Two posts on each side of a small combat robot hold the outer rail at a fixed distance from the motor plate, so that side blows do not squeeze the wheels between them. That makes four a year. Measure from the motor plate's outer face, along the post.

- The rail's inner face is at 21.3 mm.
- Plate end: an M3 × 8 screw passes the 3 mm plate.
- Rail end: an M3 × 16 screw has 9.5 mm of rail under its head.
- The post passes between the two runs of a drive belt, which leave 16 mm between their teeth. It stands midway.
- A switch mount slides over two of the posts; its bores follow the post's outside size.
- Both screws are removed for service, the rail's more often.

Length matters most here, since it sets the room for the wheel. Turned aluminium bar gives square ends at an exact 21.3 mm, and the metal holds a thread that is undone repeatedly.

A diameter of 6 mm leaves 1.5 mm of wall round the M3 thread and 5 mm of air to the belt on each side.

The screws reach 5 mm and 6.5 mm into the post. Each end is threaded 8 mm deep, so neither screw bottoms before it clamps. The 2.5 mm tapping hole runs right through, which leaves no blind end for chips to pack in. Chamfers of 0.3 mm take the burr off both ends and help the switch mount slide on.

The part in CadQuery (millimetres):

```python
"""Spacer."""

import cadquery as cq

WIDTH = 184
RAIL_T = 12.7  # 1/2 in polyethylene sheet
RAIL_X = WIDTH / 2 - RAIL_T  # inner face
PLATE_X, PLATE_T = 55, 3  # inner face of a motor plate
PLATE_OUT = PLATE_X + PLATE_T
SPACER_D, SPACER_THREAD, SPACER_CHAMFER = 6, 8, 0.3
SPACER_L = RAIL_X - PLATE_OUT

spacer = (
    cq.Workplane("XY")
    .circle(SPACER_D / 2)
    .extrude(SPACER_L)
    .edges("%CIRCLE")
    .chamfer(SPACER_CHAMFER)
    .faces(">Z")
    .workplane()
    .hole(2.5)
    .faces("<Z")
    .workplane()
    .hole(3, SPACER_THREAD)  # M3
    .faces(">Z")
    .workplane()
    .hole(3, SPACER_THREAD)
)

result = spacer
```
